A belt drives the input shaft of a robot's shoulder reducer. This cover closes the reducer's grease room round that shaft and supports the shaft's outer bearing.

All heights are from the outer face of the reducer's flange.

- Flange: 244 mm, twelve 11 mm holes on 220 mm for M10 screws. The case stands 7 mm proud at 181.85 mm diameter; the carrier inside it reaches 13 mm.
- Shaft: 30 mm up to 35.5 mm, at up to 1,850 rpm.
- Bearing 30 × 55 × 13, pressed on the shaft from 14 to 27 mm. Its outer ring must be free to move endwise.
- Seal: 30 × 42 × 7.
- Belt pulley: front face at 22.5 mm, 108 mm across, with a recess 70 mm wide and 13 mm deep facing the cover.
- Belt force 550 N at peak, plus tension.
- Fresh grease must go in without dismantling.
- Annual quantity 300.

Bearing seat, seal seat and register must share one axis, so the cover is turned, from a 6061-T6 slug.

It centres on the proud reducer case with a 182 mm bore. That bore is 14.5 mm deep and clears the carrier by 1.5 mm. Next comes the bearing seat, 55.02 mm: the 0.02 mm of play lets the outer ring slide, and 0.5 mm remains to the shoulder. The 42 mm seal seat follows.

The pulley sets the outside. The broad step ends at 21.5 mm, 1 mm short of the pulley's face. A 66 mm hub enters the 70 mm recess and stops 1 mm from its floor. Bearing and seal thus sit partly inside the pulley, which keeps the belt's overhang short.

The flange is 8 mm thick and has twelve 11 mm holes, so the reducer's own case screws hold the cover too. An M8 × 1 thread, 64 mm from the axis and outside the pulley, takes a grease nipple.

The part in CadQuery (millimetres):

```python
"""A2 input cover."""

import cadquery as cq

SLIDE = 0.02
EDGE = 0.5

# (diameter, top) of each step
FLANGE, BODY, NECK = (244, 8), (196, 21.5), (66, 34.5)
CASE, SEAT, BORE = (182, 14.5), (55 + SLIDE, 27.5), (42, 34.5)


def contour(steps, side):
    """Corners (radius, z) of a stepped outside (side 1) or bore (side -1), every standing edge chamfered."""
    points, z0 = [], 0
    for k, (d, z1) in enumerate(steps):
        r = d / 2
        first = k == 0 or side * (d - steps[k - 1][0]) > 2 * EDGE
        last = k == len(steps) - 1 or side * (d - steps[k + 1][0]) > 2 * EDGE
        points += [(r - side * EDGE, z0), (r, z0 + EDGE)] if first else [(r, z0)]
        points += [(r, z1 - EDGE), (r - side * EDGE, z1)] if last else [(r, z1)]
        z0 = z1
    return points


outside = contour((FLANGE, BODY, NECK), 1)
inside = contour((CASE, SEAT, BORE), -1)

result = (
    cq.Workplane("XZ")
    .polyline(outside + inside[::-1])
    .close()
    .revolve(360, (0, 0), (0, 1))
    # Clearance holes through the flange
    .copyWorkplane(cq.Workplane("XY", origin=(0, 0, FLANGE[1])))
    .polarArray(220 / 2, 15, 360, 12)
    .hole(11, FLANGE[1])
    # Port, thread at its major diameter
    .copyWorkplane(cq.Workplane("XY", origin=(0, 0, BODY[1])))
    .pushPoints([(0, 128 / 2)])
    .hole(8, 7)
)
```
